- Four menu keys for the thumb, on the face of a hand-held laboratory instrument. A press should take 1 to 3 N.
- Datum: centre of the key group, on the back face of the panel in front.
- Panel: outer face about 3.3 mm ahead of the datum, rising about 4° toward the top. Its back has an oval seat, 31.8 x 22.2 mm and 0.8 mm deep.
- Panel openings, rounded outward: above and below, from 0.75 to 8.75 mm off centre and 11.6 mm wide; left and right, from 7.25 to 14.75 mm and about 14.3 mm high.
- Circuit board: 5.5 mm behind the datum. Switches sit 4.7 mm above and below centre and 10.3 mm left and right. Their stems stand 3.8 mm off the board, move 0.3 mm and take 1.6 N.
- Wiped with 70% ethanol, used at 5 to 50 °C.
- 3,000 a year.

The switch takes 1.6 N of the 3 N allowed, so at most 1.4 N is left for bending whatever carries the key. Soft silicone does that and withstands ethanol. All four keys are compression moulded as one piece.

- **Web:** 0.8 mm thick, it fills the panel's seat. It has no holes, so it covers all four openings from behind.
- **Plungers:** 3 mm across and 5.5 - 3.8 - 0.2 = 1.5 mm long. The 0.2 mm gap keeps a resting key off its switch, and makes the travel 0.5 mm.
- **Feet:** four 2 mm posts reach the board beside the switches and hold the web in its seat.
- **Keys:** they clear the openings by 0.15 mm. Their tops slope 4° with the panel and stand about 0.8 mm proud, more than the 0.5 mm of travel at the switch.

The part in FreeCAD (millimetres):

```python
"""Keypad. The brief's datum lies at (0, 17.3, -1.5); y runs up the panel and z out of it, toward the thumb."""

import math

import FreeCAD as App
import Part
from FreeCAD import Vector

PANEL_BACK = -1.5
KEYS_V, KEY_TOP, KEYPAD_RADII, KEYPAD_T = 17.3, 2.6, (15.8, 11), 0.8
KEYS = {"up": (0, KEYS_V + 4.7), "down": (0, KEYS_V - 4.7), "back": (-10.3, KEYS_V), "enter": (10.3, KEYS_V)}
KEY_FORMS = [(90, 0.9, 7.7, 5.7), (270, 0.9, 7.7, 5.7), (180, 7.4, 7.2, 7.3), (0, 7.4, 7.2, 7.3)]  # direction, start, reach, half width
SWITCH_H = 3.8
KEY_GAP = 0.2
BOARD_FRONT = -7


def post(x, y, d, length, taper):
    """A round boss that narrows downwards from the panel's back."""
    tip = d / 2 - length * math.tan(math.radians(taper))
    return Part.makeCone(d / 2, tip, length, Vector(x, y, PANEL_BACK), Vector(0, 0, -1))


def key_outline(turn, a, tip, b, r=0.5):
    """A key's face: a bulging curve closed by a straight line, with round corners."""
    shoulder = 0.9 if turn % 180 else 0.45
    curve = Part.BezierCurve()
    curve.setPoles([
        Vector(a, -b, 0),
        Vector(a + tip * 4 / 3, -b * shoulder, 0),
        Vector(a + tip * 4 / 3, b * shoulder, 0),
        Vector(a, b, 0),
    ])
    edge = curve.toShape()

    # the corner's centre lies r inside both the curve and the line
    low, high = 0.0, 0.5
    for _ in range(60):
        t = (low + high) / 2
        point, tangent = edge.valueAt(t), edge.tangentAt(t)
        centre = point + Vector(-tangent.y, tangent.x, 0) * r
        if centre.x < a + r:
            low = t
        else:
            high = t
    foot = Vector(a, centre.y, 0)
    middle = centre + (foot + point - centre * 2).normalize() * r

    # the outline is symmetric about the x axis
    point2, middle2, foot2 = [Vector(v.x, -v.y, 0) for v in (point, middle, foot)]
    face = Part.Face(Part.Wire([
        curve.toShape(t, 1 - t),
        Part.Arc(point2, middle2, foot2).toShape(),
        Part.LineSegment(foot2, foot).toShape(),
        Part.Arc(foot, middle, point).toShape(),
    ]))
    face.rotate(Vector(0, 0, 0), Vector(0, 0, 1), turn)
    face.translate(Vector(0, KEYS_V, PANEL_BACK))
    return face


above = Part.makeBox(60, 60, 20, Vector(-30, -30, 0))
above.Placement = App.Placement(Vector(0, KEYS_V, KEY_TOP), App.Rotation(Vector(1, 0, 0), 4))

parts = []
for turn, start, reach, half in KEY_FORMS:
    key = key_outline(turn, start, reach, half).extrude(Vector(0, 0, 6)).cut(above)
    top = max(key.Faces, key=lambda f: f.CenterOfMass.z)
    parts.append(key.makeFillet(0.4, top.Edges))

# web, feet and plungers
ellipse = Part.Ellipse(Vector(0, KEYS_V, PANEL_BACK), *KEYPAD_RADII)
web = Part.Face(Part.Wire([ellipse.toShape()])).extrude(Vector(0, 0, KEYPAD_T))
for x in (-7, 7):
    for v in (-8.6, 8.6):
        parts.append(post(x, KEYS_V + v, 2, PANEL_BACK - BOARD_FRONT, taper=2))
for at in KEYS.values():
    parts.append(post(*at, 3, PANEL_BACK - BOARD_FRONT - SWITCH_H - KEY_GAP, taper=2))

result = web.multiFuse(parts).removeSplitter()
Part.show(result)
```
